Needed: the main buoyancy slab on top of an underwater vehicle. Lengths run from the vehicle's middle, heights from the top faces of its two deck beams.

- Lift of at least 22 N in fresh water, at 200 m depth (2 MPa).
- The beams are 40 mm wide, run crosswise, and are centred 112 mm fore and aft. The slab must not slide along the vehicle.
- A metal rail stands on each side. The rails' inner faces are 184 mm apart, and each may press inward with 635 N.
- A tow rope crosses just above height 42 mm, and no part of the slab may stand above that.
- At each beam, a steel clip on either side holds the slab down. It reaches 8 mm over the slab's top edge, with its underside at height 42 mm.
- Further foam blocks are bonded underneath, at 6 mm below the beams' tops. From 138 mm aft, their top rises sternward at 9°.
- It may reach from 240 mm aft to 175 mm forward.
- Hands and tether rub along the top. 12 a year.

The lift has to survive 2 MPa, so the slab is rigid closed-cell pressure foam of 200 kg/m³, a grade that crushes at about 3.5 MPa. It is routed from one slab, as nothing here needs a mould.

It measures 183.6 x 388 x 48 mm, which fits between the rails with 0.2 mm on each side, so they can lean on it. Spread over only 50 mm of length, 635 N presses with 0.3 MPa.

Two rebates, 6 mm deep and 41.5 mm wide, drop over the beams. They stop the slab sliding and bring its top to 42 mm, just under the rope and up to the clips.

From 138 mm aft the underside rises at 9° to meet the blocks below. About 3.2 litres remain, which lift 3.2 x 0.8 x 9.81 = 25 N.

The upright corners are rounded to 6 mm and the top edges to 2 mm, for hands and tether.

The model, in build123d:

```python
"""Float. Rigid closed-cell pressure foam; two rebates sit over the top beams, and its underside rises toward the stern.

+y is forward, and z = 0 is the underside, 6 mm below the beams' tops.
"""

from build123d import *

X = Vector(1, 0, 0)
Z = Vector(0, 0, 1)
SIDES = PORT, STARBOARD = -1, 1
FRAME_W = 430
BAR_W = 40
UPRIGHT_Y = 112
FLOAT_W, FLOAT_H, FLOAT_AFT, FLOAT_FORE, FLOAT_R, FLOAT_EDGE = 183.6, 48, -228, 160, 6, 2
FLOAT_REBATE, FLOAT_TAPER = 6, 9
KEEL_L = 90


def point(place, p):
    return (place * Pos(p)).position


def way(place, v):
    return point(place, v) - place.position


REBATE_W = BAR_W + 1.5
FLOAT_TAPER_Y = FLOAT_AFT + KEEL_L

with BuildPart() as part:
    with BuildSketch():
        with Locations((0, (FLOAT_AFT + FLOAT_FORE) / 2)):
            RectangleRounded(FLOAT_W, FLOAT_FORE - FLOAT_AFT, FLOAT_R)
    extrude(amount=FLOAT_H)
    fillet(part.edges().group_by(Axis.Z)[-1], FLOAT_EDGE)
    with Locations([(0, s * UPRIGHT_Y) for s in SIDES]):
        Box(FRAME_W, REBATE_W, 2 * FLOAT_REBATE, mode=Mode.SUBTRACT)
    split(bisect_by=Plane((0, FLOAT_TAPER_Y, 0), x_dir=X, z_dir=way(Rot(-FLOAT_TAPER, 0, 0), Z)))

result = part.part
```
